- Covers the service opening at the lower end of a gimbal's hollow arm, through which screws and a cable are reached.
- Datum: the opening's centre. The opening is 52 mm across, in a flat face 86 mm across.
- Six M2.5 threads, 5 mm deep and open to the arm's inside, lie in that face on a 61 mm circle, 60° apart.
- A soft ring gasket, 54 mm inside and 68 mm outside, lies between. It is 1.5 mm thick when free and must be squeezed to 1.2 mm.
- The cover carries no load but the gasket's push. It meets dust, spray and knocks in transport.
- Mass matters, as the arm swings with the camera. 50 a year.

Nothing here calls for more than a flat disc. It is cut by laser from 1.2 mm 6061 sheet and tumbled to take off the sharp edge.

At 72 mm across it covers the gasket with 2 mm to spare all round and still lies well inside the flat face. Six 2.7 mm holes match the threads. Neighbouring screws are 30.5 mm apart, which keeps the thin sheet's free span between them short.

An M2.5 × 6 screw passes 1.2 mm of disc and 1.2 mm of squeezed gasket, and so has 3.6 mm in the 5 mm thread. Nothing on the disc stops the screws, so their turn sets the squeeze: 0.3 mm at a pitch of 0.45 mm is two thirds of a turn past first touch, given crosswise in two rounds. Pulled tight as on metal, they would crush the gasket and bend the disc. Medium threadlocker holds them at this light tension and seals the open threads against spray. A turned cover with a lip and an O-ring would seal without relying on screw tension, but it would need a bored mouth in the arm.

The model, in CadQuery:

```python
"""Cover for the arm's service opening. Its inner face is z = 0; it lies on the squeezed gasket, 1.2 outside the arm's flat face."""

import cadquery as cq

M25_CLEAR = 2.7
CAP_D = 72
CAP_T = 1.2
CAP_SCREW_R = 30.5

result = (
    cq.Workplane("XY")
    .circle(CAP_D / 2)
    .polarArray(CAP_SCREW_R, 0, 360, 6)
    .circle(M25_CLEAR / 2)
    .extrude(CAP_T)
)
```
